An android's arm hangs on this fork and swings 0 to 90° sideways about it. The datum is the shoulder's centre, x outward, y along the swing axis, z up. Inboard, a steel shaft ends at x = -25 with a 14 mm spigot, four M4 threads on a 19.1 mm square and a 3 mm dowel hole 13 mm from its axis; it brings up to 23 N m. The arm's bearings meet the fork at y = ±24, each on an 8 mm shoulder screw that needs 2 mm of pilot and 8 mm of M6 thread. A lifting screw pulls with 1,100 N on a nut carrier, 31.8 mm long in y, with 6 mm pins and 1 mm thick bush flanges. Its pin line lies 26 mm from the swing axis, 55° above x. A thin hood fastens outside with M3 at (x, z) = (-21, 11) and (-4, 19). Twenty a year.

Two widths conflict between the cheeks. The carrier with its flanges and running play needs 34 mm at the pin line, which leaves 7 mm a side out of 48. The pivot screws need 10 mm of depth. So the cheeks are stepped: 10.5 mm thick up to z = 8.5, where the pivots sit, and 7 mm above, where the carrier moves. An 8.5 mm radius eases the inner corners of the upper gap.

Each 7 mm cheek holds a bronze bush for a 6 mm pin. Half the pull gives 550 / (6 x 7) = 13 MPa, light for a slow joint.

The base is 8 mm thick. Its bore takes the shaft's spigot and a dowel fixes the angle. At 13.5 mm from the axis, 23 N m asks 430 N of each of four M4 screws.

It is milled from 6061-T6 from five sides. The bush seats are reamed in line and both pivot seats are cut in one holding, because the swing axis must lie parallel to the pin line, or the lifting screw is loaded sideways. The arm's own bearings are spherical and forgive a small error.

CAD program (build123d, mm):

```python
"""Shoulder yoke."""

import math
from types import SimpleNamespace as Sizes
from build123d import *

PIVOT_8 = Sizes(d=8, outer=16, ear=5, gap=1.5, proud=1.5, sphere=13, recess=19, pilot=2, m=6, thread=8, head=11, head_h=3)  # ISO 12240-1, GE 8 C: 14 kN static
BUSH_6 = Sizes(d=6, outer=8, length=8, flange=12, flange_t=1, pin=14)
DOWEL = 3
DOWEL_IN = 4
DOWEL_PRESS = 0.01
CHEEK_GAP = 34
SHAFT = Sizes(flange=34, flange_t=4.5, collar=22.5, spigot=14, bore=10.5, bolts=19.1, dowels=13, end=3)  # the bore passes a bus cable with its contacts; the plug's housing goes on after
ROLL_LEVER = 26
ROLL_SQUARE = 55
YOKE_BASE = (-25, -17)
YOKE_W = 48
YOKE_H = 16
YOKE_GAP, YOKE_STEP, YOKE_STEP_R = 27, 8.5, 8.5  # below this height the cheeks are thicker, for the pivots
HOOD = Sizes(radius=46.6, wall=1.6, side=2, bolts=[(-21, 11), (-4, 19)], tongue=(-39.5, 13, 39),  # tongue: to x, half width, underside
             outline=[(-27.5, 7, 2), (-17, 7, 2), (-2.5, 15.5), (22, 31), (22, 50), (-27.5, 50)])
X, Y, Z = Vector(1, 0, 0), Vector(0, 1, 0), Vector(0, 0, 1)
BOTH = (1, -1)
PITCH = {2: 0.4, 2.5: 0.45, 3: 0.5, 4: 0.7, 5: 0.8, 6: 1, 8: 1.25}
CLEAR = {2: 2.4, 2.5: 2.9, 3: 3.4, 4: 4.5, 5: 5.5, 6: 6.6, 8: 9}
DRILL_POINT = 0.3  # height of a 118 degree point for each millimetre of diameter


def sin(degrees):
    return math.sin(math.radians(degrees))


def cos(degrees):
    return math.cos(math.radians(degrees))


def polar(radius, degrees):
    return radius * cos(degrees), radius * sin(degrees)


def square(pitch, other=None):
    """The four corners of a bolt pattern."""
    return [(i * pitch / 2, j * (other or pitch) / 2) for i in BOTH for j in BOTH]


def facing(at, z, x=None):
    """The place at a point whose z looks that way."""
    return Location(Plane(Vector(at), x_dir=x, z_dir=Vector(z)))


def block(x0, x1, y0, y1, z0, z1, mode=Mode.ADD):
    with Locations(((x0 + x1) / 2, (y0 + y1) / 2, (z0 + z1) / 2)):
        Box(abs(x1 - x0), abs(y1 - y0), abs(z1 - z0), mode=mode)


def turned(profile, at=(0, 0, 0), along=Z, mode=Mode.ADD):
    """Revolves a closed profile of (radius, height) about an axis."""
    place = facing(at, along)
    half = Face(Wire.make_polygon([(r, 0, h) for r, h in profile]))
    add(Solid.revolve(half, 360, Axis.Z).moved(place), mode=mode)


def bore(at, into, d, depth, lead=0, point=False):
    """A plain hole, with a lead-in chamfer or a drill's point if asked for."""
    mouth = [(d / 2 + lead, 0), (d / 2, lead)] if lead else [(d / 2, 0)]
    turned([(0, 0), *mouth, (d / 2, depth), (0, depth + point * DRILL_POINT * d)], at, into, Mode.SUBTRACT)


def tap(at, into, m, depth):
    """A blind tapped hole: the thread, two pitches of tap drill, and the drill's point."""
    core, bottom = m - PITCH[m], depth + 2 * PITCH[m]
    turned([(0, 0), (m / 2, 0), (m / 2, depth), (core / 2, depth), (core / 2, bottom), (0, bottom + DRILL_POINT * core)], at, into, Mode.SUBTRACT)


def pivot_seat(at, into, p, through=0):
    """A reamed pilot for a pivot screw's shoulder, and its thread below: blind, or through that thickness."""
    bore(at, into, p.d, p.pilot + 0.5, lead=0.3, point=True)
    if through:
        bore(at, into, p.m, through)
    else:
        tap(at, into, p.m, p.pilot + p.thread + 2 * PITCH[p.m])


def dowel_seat(at, into):
    bore(at, into, DOWEL - DOWEL_PRESS, DOWEL_IN + 0.5, lead=0.3, point=True)


def outline(corners):
    """A face from corners (x, y) or (x, y, radius of the fillet there)."""
    face = Face(Wire.make_polygon([(*c[:2], 0) for c in corners]))
    for x, y, radius in (c for c in corners if len(c) > 2 and c[2]):
        face = face.fillet_2d(radius, [min(face.vertices(), key=lambda v: math.hypot(v.X - x, v.Y - y))])
    return face


def rectangle(width, height, radius=0):
    return outline([(i * width / 2, j * height / 2, radius) for i, j in ((-1, -1), (1, -1), (1, 1), (-1, 1))])


def taut(first, second):
    """Both ends of the straight that runs anticlockwise from one disc (x, y, radius) to the next."""
    (x0, y0, r0), (x1, y1, r1) = first, second
    out = math.atan2(y1 - y0, x1 - x0) - math.acos((r0 - r1) / math.hypot(x1 - x0, y1 - y0))
    normal = Vector(math.cos(out), math.sin(out))
    return Vector(x0, y0) + normal * r0, Vector(x1, y1) + normal * r1


def wrapped(discs):
    """The face inside a taut band round discs (x, y, radius), taken anticlockwise; a negative radius makes a hollow."""
    runs = [taut(*pair) for pair in zip(discs, [*discs[1:], discs[0]])]
    edges = []
    for (start, end), (onward, _) in zip(runs, [*runs[1:], runs[0]]):
        edges.append(Edge.make_line(start, end))
        if (onward - end).length > 1e-6:
            edges.append(Edge.make_tangent_arc(end, end - start, onward))
    return Face(Wire(edges))


def slab(face, plane, start, end, mode=Mode.ADD):
    """Extrudes a flat face between two heights. On "xz" the heights are y, on "yz" they are x."""
    base, way = {"xy": (Plane.XY, Z), "xz": (Plane.XZ, Y), "yz": (Plane.YZ, X)}[plane]
    extrude(Pos(way * start) * (base * face), amount=end - start, dir=way, mode=mode)


ROLL_PIN = polar(ROLL_LEVER, ROLL_SQUARE)

back, inside = YOKE_BASE
with BuildPart() as yoke:
    slab(wrapped([(back, -YOKE_H, 0), (inside, 1 - YOKE_H, 1), (0, 0, 11), (*ROLL_PIN, 8), (back, YOKE_H, 0)]), "xz", -YOKE_W / 2, YOKE_W / 2)
    block(inside, 99, -YOKE_GAP / 2, YOKE_GAP / 2, -99, 99, Mode.SUBTRACT)
    slab(Pos(inside + 50, 0) * rectangle(100, CHEEK_GAP, YOKE_STEP_R), "xy", YOKE_STEP, 99, Mode.SUBTRACT)
    block(-99, 99, -CHEEK_GAP / 2, CHEEK_GAP / 2, YOKE_H, 99, Mode.SUBTRACT)
    for k in BOTH:
        pivot_seat((0, k * YOKE_W / 2, 0), Y * -k, PIVOT_8, through=YOKE_W / 2)
        (x, z), (cheek_x, cheek_z) = HOOD.bolts
        tap((x, k * YOKE_W / 2, z), Y * -k, 3, 5.5)
        bore((cheek_x, k * YOKE_W / 2, cheek_z), Y * -k, 3, (YOKE_W - CHEEK_GAP) / 2)
    bore((ROLL_PIN[0], -YOKE_W / 2, ROLL_PIN[1]), Y, BUSH_6.outer, YOKE_W)
    bore((back, 0, 0), X, SHAFT.spigot, inside - back, lead=0.4)
    dowel_seat((back, 0, SHAFT.dowels), X)
    for y, z in square(SHAFT.bolts):
        bore((back, y, z), X, CLEAR[4], inside - back)

result = yoke.part
```
